This housing covers the filament drive on the outside wall of a 3D printer's base. The datum is the motor's shaft at its face; x runs with the filament, y is up, z outward. The wall's outside is at z 8, the table at y -27.

- M3 x 25 screws go into the motor at (-15.5, ±15.5) and (15.5, -15.5), heads bearing at z 21.
- Drive wheel: 12 mm, teeth at z 14.3 to 19.8, on a 5 mm shaft that ends at z 24.
- Filament: 1.75 mm, at y -6.7, z 16.5. It leaves through a fitting in an insert of 7 x 6 mm.
- A lever turns by 9° on a 6 mm sleeve round the third screw. It fills z 8.3 to 20.2, and to 22.4 over x -7.6 to 9.5, y -15.4 to -7.4. A 10 mm bearing in it, at (0, -11.4) when at rest, presses the filament on the wheel. Its upright arm, x 13.5 to 21.5, comes out at the top and ends in a tab, y 23.8 to 27.8, that reaches z 23.5.
- A 7 mm spring along x, at y 12, z 14.5, pushes on this housing at x -6 with up to 41 N.
- A roller switch, 12.8 x 6.5 x 5.8 mm, must sense the filament before the wheel.
- 3,000 a year.

I make the housing a cup that the wall closes. It is 17 mm deep and prints on its outer face, with the lever's room opening upward. PETG is tough enough for the screws and the spring's steady push.

Two screws clamp it directly. The third passes through the lever's sleeve, and a 10 mm boss steadies that sleeve's outer end. The roof is 4.5 mm thick, thinned to 2.3 mm over the lever's fork. A 13.6 mm hole through it clears the wheel and the shaft's end. A small nub centres the spring's fixed end.

The filament runs in a 2.2 mm bore with a funnel at its inlet, and a nose guides it close to the wheel. The switch sits in a lobe on the inlet side, tilted by 27°, so that its roller moves square to the filament. Funnels on both sides of its room catch the filament's end, whichever way it travels, so a remnant can be driven back out. The outlet has a 6.6 mm hole for the 7 mm insert, whose knurls so melt 0.2 mm into the plastic all round. In a hole of the insert's own diameter they would find none, and the fitting could pull out.

The part in CadQuery (millimetres):

```python
"""Feeder body. A cup that the base's wall closes."""

from math import cos, radians, tan
import cadquery as cq

SIDES = (-1, 1)
PUSH_FIT = 0.2
SLIDE_FIT = 0.3
LAYER = 0.2
M3_CLEAR = 3.4
M3_HEAD = 6.2
MOTOR_P = 31
MOTOR_HOLES = [(sx * MOTOR_P / 2, sy * MOTOR_P / 2) for sx in SIDES for sy in SIDES]
FEEDER_WALL = 8
FEEDER_OUT = 25
FEEDER_ROOF = 20.5
FEEDER_SEAT = 21
FEEDER_X, FEEDER_Y, FEEDER_R = (-23.5, 29), (-23, 23), 4
INLET_X, INLET_H = -29.5, 24  # a lobe for the run-out switch
WHEEL_MODULE = 0.4
WHEEL_TEETH = 28
WHEEL_D = WHEEL_MODULE * (WHEEL_TEETH + 2)
FILAMENT_D = 1.75
BITE = 0.15
FILAMENT_Z = 16.5
FILAMENT_BORE = 2.2
FILAMENT_Y = BITE - (WHEEL_D + FILAMENT_D) / 2
PIVOT, LEVER_HUB_D, LEVER_X, LEVER_SWING = (MOTOR_P / 2, -MOTOR_P / 2), 11, (13.5, 21.5), 9
FORK_TOP = 22.4
FORK = [(-7.6, -15.4), (9.5, -15.4), (9.5, -7.4), (-2.2, -7.4), (-5, -10.4), (-7.6, -10.4)]
INLET_NOSE = [(-4.8, 0), (-4.8, -8.9), (-5.4, -9.9), (-8.6, -9.9)]  # guides the filament up to the nip
SLEEVE_D = 6
SLEEVE_BOSS_D = 10
SLEEVE_BOSS_Z = 18.5
SPRING_Y = 12
SPRING_Z = 14.5
SPRING_X = (-6, 15.5)
SPRING_D = 7
SPRING_WIRE = 1
RUNOUT_HINGE, RUNOUT_TILT, RUNOUT_ROOM = (-21.3, -4.65), -27, (-6.5, 6.2)
RUNOUT_PILOT = (1.5, 4.7)
RUNOUT_WINDOW = (-22.5, -17.5)  # where the filament passes the switch's hinge
RUNOUT_FUNNEL, RUNOUT_FUNNEL_L = (4.2, 1.8), (2.4, 4.6)  # mouth and throat; length at the window and at the roller
LEVER_ROOM = 1.5
SPRING_NUB = 1.3
FITTING_INSERT = (7, 6)  # heat-set insert M6: diameter, length
INSERT_MELT = 0.4  # its hole is so much narrower, for the knurls to melt into
SWITCH_L = 12.8
SWITCH_T = 5.8
SWITCH_PITCH = 6.5
SWITCH_HINGE = (-5.4, 5.3)
SWITCH_LEVER = (10.8, 3.2)
SWITCH_LIFT = 12.5
SWITCH_BLADE_T = 0.3
ROLLER_D = 4.8
ROLLER_RISE = 3.4


def bridge_steps(hole, bore):
    """A slot and a square, one layer each, upward from a counterbore's roof: the printer bridges it without support."""
    slot = (
        cq.Workplane("XY").circle(bore / 2).extrude(LAYER)
        .intersect(cq.Workplane("XY").rect(hole, 2 * bore).extrude(LAYER))
    )
    return slot.union(cq.Workplane("XY").rect(hole, hole).extrude(2 * LAYER))


RUNOUT = (
    cq.Location((*RUNOUT_HINGE, FILAMENT_Z + SWITCH_T / 2))
    * cq.Location((0, 0, 0), (1, 0, 0), 180)
    * cq.Location((0, 0, 0), (0, 0, 1), RUNOUT_TILT)
    * cq.Location((-SWITCH_HINGE[0], -SWITCH_HINGE[1], 0))
)
ROLLER = (
    cq.Location((*SWITCH_HINGE, SWITCH_T / 2), (0, 0, 1), SWITCH_LIFT)
    * cq.Location((SWITCH_LEVER[0], ROLLER_RISE, 0))
)  # on its switch
RUNOUT_SCREWS = [(side * SWITCH_PITCH / 2, 0) for side in SIDES]  # on the switch
FEEDER_SCREWS = MOTOR_HOLES[:3]


def runout_room():
    """The room for the run-out switch and its roller, with a guide left between them. Wherever the filament's end crosses it, going either way, it meets a funnel."""
    roller_x, roller_y, _ = (RUNOUT * ROLLER).toTuple()[0]
    top = RUNOUT.toTuple()[0][2]
    mouth, throat = RUNOUT_FUNNEL
    switch = cq.Plane(RUNOUT * cq.Location((0, RUNOUT_ROOM[0], 0)))
    blade = cq.Plane(
        RUNOUT
        * cq.Location((*SWITCH_HINGE, 0), (0, 0, 1), SWITCH_LIFT)
        * cq.Location((0, SWITCH_BLADE_T / 2 + SLIDE_FIT - ROLLER_D / 2, 0))
    )
    room = (
        cq.Workplane(switch)
        .box(SWITCH_L + 4 * PUSH_FIT, RUNOUT_ROOM[1] - RUNOUT_ROOM[0], FEEDER_OUT, centered=(True, False, False))
        .union(cq.Workplane(blade).box(SWITCH_L, ROLLER_D / 2, FEEDER_OUT, centered=False))
        .union(
            cq.Workplane("XY", origin=(roller_x, roller_y + ROLLER_D / 4, top))
            .slot2D(ROLLER_D / 2 + ROLLER_D + 2 * SLIDE_FIT, ROLLER_D + 2 * SLIDE_FIT, 90)
            .extrude(-FEEDER_OUT)
        )
        .union(
            cq.Workplane("XY", origin=(RUNOUT_WINDOW[0], FILAMENT_Y - mouth / 2 - PUSH_FIT, top))
            .rect(RUNOUT_WINDOW[1] - RUNOUT_WINDOW[0], mouth + 1, centered=False)
            .extrude(-FEEDER_OUT)
        )
    )
    for side, x in zip(SIDES, RUNOUT_WINDOW):
        for start, length in zip((x, roller_x), RUNOUT_FUNNEL_L):
            room = room.union(
                cq.Solid.makeCone(
                    mouth / 2, throat / 2, length, cq.Vector(start, FILAMENT_Y, FILAMENT_Z), cq.Vector(side, 0, 0)
                )
            )
    return room


lever_front = PIVOT[0] - (PIVOT[0] - LEVER_X[0]) / cos(radians(LEVER_SWING)) - (FEEDER_Y[1] - PIVOT[1]) * tan(radians(LEVER_SWING))
inlet = (
    cq.Workplane("XY", origin=(INLET_X / 2, 0, FEEDER_WALL))
    .rect(-INLET_X, INLET_H)
    .extrude(FEEDER_OUT - FEEDER_WALL)
    .edges("|Z").fillet(FEEDER_R)
)
body = (
    cq.Workplane("XY", origin=(sum(FEEDER_X) / 2, sum(FEEDER_Y) / 2, FEEDER_WALL))
    .rect(FEEDER_X[1] - FEEDER_X[0], FEEDER_Y[1] - FEEDER_Y[0])
    .extrude(FEEDER_OUT - FEEDER_WALL)
    .edges("|Z").fillet(FEEDER_R)
    .union(inlet)
    .faces(">Z").edges().chamfer(1)
)

# room for lever, pinch bearing and spring
low = PIVOT[1] - LEVER_HUB_D / 2 - SLIDE_FIT
body = body.cut(
    cq.Workplane("XY", origin=(0, 0, FEEDER_WALL))
    .polyline([
        (INLET_NOSE[-1][0], low), (LEVER_X[1] + LEVER_ROOM, low), (LEVER_X[1] + LEVER_ROOM, SPRING_Y),
        (LEVER_X[1], SPRING_Y + 2), (LEVER_X[1], FEEDER_Y[1]),
        (lever_front, FEEDER_Y[1]), (lever_front, WHEEL_D / 2), *INLET_NOSE,
    ])
    .close()
    .extrude(FEEDER_ROOF - FEEDER_WALL)
    .union(
        cq.Workplane("XY", origin=(sum(SPRING_X) / 2, SPRING_Y, FEEDER_WALL))
        .rect(SPRING_X[1] - SPRING_X[0], SPRING_D + 2 * SLIDE_FIT)
        .extrude(FEEDER_ROOF - FEEDER_WALL)
    )
)

# room for the fork's outer cheek
body = body.cut(
    cq.Workplane("XY", origin=(0, 0, FEEDER_ROOF))
    .polyline([(INLET_NOSE[-1][0], low), (FORK[1][0] + SLIDE_FIT, low), (FORK[1][0] + SLIDE_FIT, 0), *INLET_NOSE])
    .close()
    .extrude(FORK_TOP + SLIDE_FIT - FEEDER_ROOF)
)

# carries the pivot's outer end
body = body.union(
    cq.Workplane("XY", origin=(*PIVOT, SLEEVE_BOSS_Z))
    .circle(SLEEVE_BOSS_D / 2)
    .extrude(FEEDER_SEAT - SLEEVE_BOSS_Z)
)
body = (
    body.faces(">Z").workplane(origin=(0, 0, FEEDER_OUT))
    .pushPoints([PIVOT])
    .hole(SLEEVE_D + PUSH_FIT)
)

# seats the spring's fixed end
body = body.union(
    cq.Solid.makeCone(
        SPRING_D / 2 - SPRING_WIRE - PUSH_FIT, SPRING_WIRE, SPRING_NUB,
        cq.Vector(SPRING_X[0], SPRING_Y, SPRING_Z), cq.Vector(1, 0, 0),
    )
)
body = (
    body.faces(">Z").workplane(origin=(0, 0, FEEDER_OUT))
    .pushPoints([(0, 0)])
    .hole(WHEEL_D + 2 * 0.8)
)

body = body.cut(runout_room()).cut(
    cq.Workplane(cq.Plane(RUNOUT))
    .pushPoints(RUNOUT_SCREWS)
    .circle(RUNOUT_PILOT[0] / 2)
    .extrude(-RUNOUT_PILOT[1])
)

body = (
    body.cut(
        cq.Workplane("YZ", origin=(0, FILAMENT_Y, FILAMENT_Z))
        .circle(FILAMENT_BORE / 2)
        .extrude(3 * FEEDER_X[1] / 2, both=True)
    )
    .cut(  # the inlet's funnel
        cq.Solid.makeCone(
            FILAMENT_BORE, FILAMENT_BORE / 2, FILAMENT_BORE / 2,
            cq.Vector(INLET_X, FILAMENT_Y, FILAMENT_Z), cq.Vector(1, 0, 0),
        )
    )
    .cut(
        cq.Workplane("YZ", origin=(LEVER_X[1], FILAMENT_Y, FILAMENT_Z))
        .circle((FITTING_INSERT[0] - INSERT_MELT) / 2)
        .extrude(FEEDER_X[1])
    )
)

screws = [point for point in FEEDER_SCREWS if point != PIVOT]
body = (
    body.faces(">Z").workplane(origin=(0, 0, FEEDER_OUT))
    .pushPoints(screws)
    .cboreHole(M3_CLEAR, M3_HEAD, FEEDER_OUT - FEEDER_SEAT)
)
steps = bridge_steps(M3_CLEAR, M3_HEAD).rotate((0, 0, 0), (1, 0, 0), 180)
for x, y in screws:
    body = body.cut(steps.translate((x, y, FEEDER_SEAT)))

result = body
```
